Hold a 27 mm, 5 g speaker in its seat inside a toy robot's head, without rattle and through drops.

- Datum: the speaker's axis, at the back of its magnet. Places are (sideways, up) in mm.
- The magnet is 13 across and carries a soft foam pad, 12 across and 1.5 thick.
- Three screw posts, 4.4 across with 1.7 mm pilot holes, end 1.0 beyond the magnet's back. They stand at (0, 16.2), (−14, −8.1) and (14, −8.1). They take 2.2 × 6.5 tapping screws, with heads 4.2 across and 1.8 high.
- Two leads are soldered to the speaker at (±2, −9.5) and come up from below.
- Two more posts, for a circuit board, pass at (±14.4, 7.5). The board's back is 9 from the magnet, with solder pins up to 1.8 high.
- No adjusting at assembly. 100,000 a year.

The three posts suggest the shape: a flat spider with one arm to each. A full disc over them would cover the soldered leads and hit the board's posts. With one arm up and two down at the sides, both stay clear.

The middle is a disc 12.8 across, so it covers the whole foam pad. The clamp lies flat on the posts, 1.0 from the magnet, and squeezes the 1.5 mm pad by a third. That takes up the tolerances of speaker and seat, so nothing has to be adjusted.

The arms are 6.4 wide and leave 2 mm of plastic on each side of the 2.4 screw holes. At 1.6 thick the clamp is stiff against soft foam, and the screw heads still clear the board.

It is moulded in ABS. Every face is flat or square to the parting, and the mould needs no slides.

CAD program (OpenSCAD, mm):

```openscad
// Speaker clamp. z is up. Its origin is on the speaker's axis, in the face that lies on the posts,
// 1.0 from the magnet's back; the thickness runs from there toward -y, away from the speaker.

$fn = 96;

CLEAR_D = 2.4;
SPEAKER_Z = 185.3;
CLAMP_SCREWS = [[0, SPEAKER_Z + 16.2], [-14, SPEAKER_Z - 8.1], [14, SPEAKER_Z - 8.1]];
CLAMP_SIZE = [6.4, 1.6];

width = CLAMP_SIZE[0];
thick = CLAMP_SIZE[1];
ends = [for (s = CLAMP_SCREWS) [s[0], s[1] - SPEAKER_Z]];

module arm(end) {
    hull() {
        circle(d = width);
        translate(end) circle(d = width);
    }
}

module clamp() {
    rotate([90, 0, 0])
        linear_extrude(height = thick)
            difference() {
                union() {
                    circle(r = width);
                    for (end = ends) arm(end);
                }
                for (end = ends)
                    translate(end) circle(d = CLEAR_D);
            }
}

clamp();
```
